In a small flooded thruster, the rotor's 5.97 mm stainless shaft runs in plastic bushes, and this part keeps the rotor from being pulled out when the propeller pushes astern with about 40 N. It runs against a bush flange 12 mm across; from that flange's face the plain shaft stands out by 8.1 mm. Three screw heads round the flange leave a space 17.3 mm across, and farther out the part turns in a recess 19 mm across, whose floor lies 10 mm from the flange's face. The surrounding wall has a 3.5 mm hole for a key, centred 3.6 mm from the flange's face. It must come off for bush changes, and sits in fresh water and silt. 24 a year.

The shaft is plain, so the stop has to clamp anywhere along it and let go again. A turned ring with one set screw does this, and the wall's hole already gives the key a way in.

I make it of stainless 316, like the shaft, with a 6 mm bore and a length of 7 mm. Set 0.1 mm off the bush, its middle lies 3.6 mm from the flange, so the M3 thread there lines up with the key's hole. The outside is 15 mm: the wall of 4.5 mm hides a 4 mm set screw completely, and the ring still clears the screw heads by more than 1 mm.

Tightened with 0.5 N m, the screw presses with about 0.5/(0.2 × 0.003) = 830 N. Friction of 0.15 on both sides of the shaft then holds 250 N, six times the pull. The edges are chamfered.

The part in CadQuery (millimetres):

```python
"""Shaft collar."""

import cadquery as cq

EDGE = 0.5
SHAFT_D, COLLAR_D, COLLAR_L = 6, 15, 7

collar = (
    cq.Workplane("XY")
    .circle(COLLAR_D / 2)
    .circle(SHAFT_D / 2)
    .extrude(COLLAR_L)
)
collar = collar.edges("%CIRCLE").edges(cq.selectors.RadiusNthSelector(-1)).chamfer(EDGE)
collar = collar.edges("%CIRCLE").edges(cq.selectors.RadiusNthSelector(0)).chamfer(0.3)

# radial screw hole, from the bore out through the +Y side
screw_hole = (
    cq.Workplane("XZ", origin=(0, 0, COLLAR_L / 2))
    .circle(3 / 2)
    .extrude(-COLLAR_D)
)

result = collar.cut(screw_hole)
```
